A 20 litre spray tank has a downward neck at its lowest point. We need the screwed closure that carries the suction coupling.

From the neck's mouth, on its axis:
- The neck is 39 mm outside. A right-hand 60° thread ridge, 4 mm pitch, stands 1.5 mm proud and runs for one and a half turns, from about 12 to 6 mm behind the mouth.
- A flat rubber seal, 29 × 39 × 2.5 mm, lies on the mouth and seals when squeezed to 2 mm.
- The coupling has an M16 × 1.5 stud with its own seal and a 22 mm shoulder; a strainer screws onto the stud from inside.

It sees half a metre of liquid, pump suction, an occasional tug on the hose, and every pesticide and fertiliser the customer buys. Crews undo it with wet gloves to clean the strainer. 2,000 a year.

Chemicals settle the material: polypropylene stands up to most sprays, and half a metre of head asks little strength.

The floor is 3 mm thick with a 16.5 mm hole, so the coupling's shoulder and the strainer clamp it between them. A 16 mm hole would leave the M16 stud no clearance: the stud may measure 15.97 mm, and a hole moulded 0.1 mm small would bind on it. At 16.5 mm such a hole still clears the stud by 0.43 mm, and the 22 mm shoulder keeps a seat 2.75 mm wide. The skirt is 14 mm deep and clears the neck by 0.4 mm all round. Its groove has the neck's 4 mm pitch, runs out at the mouth and stops 6 mm under the floor, where the seal and the end of the neck sit.

Twelve flutes round the outside give wet gloves a hold. Between groove and flute about 1.6 mm of wall remains.

The blank is moulded with a plain drafted bore and the thread is chased afterwards. At 2,000 a year that avoids an unscrewing core in the mould.

The part in CadQuery (millimetres):

```python
"""Outlet cap."""

from math import radians, tan
import cadquery as cq

OUTLET_D = 39
OUTLET_CAP_H = 14
NECK_PITCH = 4
CAP_GROOVE = (1.9, 1)
CAP_PLAY = 0.4
CAP_RUNOUT = 6


def lean(height, draft):
    return abs(height) * tan(radians(draft))


def thread_turns(d, form, start, turns):
    """A right-hand thread round a neck, in half turns from the height start."""
    (height, flat), r = form, d / 2
    foot = flat / 2 + lean(height + 0.3, 30)
    half = (
        cq.Workplane("XZ")
        .polyline([(r - 0.3, -foot), (r + height, -flat / 2), (r + height, flat / 2), (r - 0.3, foot)])
        .close()
        .sweep(cq.Wire.makeHelix(NECK_PITCH, NECK_PITCH / 2, r), isFrenet=True)
    )
    return [
        half.rotate((0, 0, 0), (0, 0, 1), 180 * k).translate((0, 0, start + k * NECK_PITCH / 2))
        for k in range(round(2 * turns))
    ]


def cap_blank(neck, depth, flutes, hole):
    """A fluted cap; its inner floor lies on z = 0 and it opens toward -z."""
    r = neck / 2 + CAP_PLAY
    cap = (
        cq.Workplane("XZ")
        .polyline([(hole / 2, 3), (r + 4.5, 3), (r + 4.8, -depth), (r + lean(depth, 0.6), -depth), (r, 0), (hole / 2, 0)])
        .close()
        .revolve(360, (0, 0), (0, 1))
        .faces(">Z")
        .edges(cq.selectors.RadiusNthSelector(-1))
        .fillet(2)
    )
    flute = cq.Solid.makeCone(2.5, 2.5 + lean(depth + 3, 1.5), depth + 3)
    cutters = (
        cq.Workplane("XY", origin=(0, 0, -depth))
        .polarArray(r + 5.8, 180 / flutes, 360, flutes)
        .eachpoint(lambda loc: flute.moved(loc))
    )
    return cap.cut(cutters)


def screw_cap(neck, *sizes):
    cap = cap_blank(neck, *sizes)
    for groove in thread_turns(neck, CAP_GROOVE, -CAP_RUNOUT - 3 * NECK_PITCH, 3):
        cap = cap.cut(groove)
    return cap


OUTLET_CAP = (OUTLET_D, OUTLET_CAP_H, 12, 16.5)  # neck, depth, flutes, hole: it clears the M16 stud

result = screw_cap(*OUTLET_CAP)
```
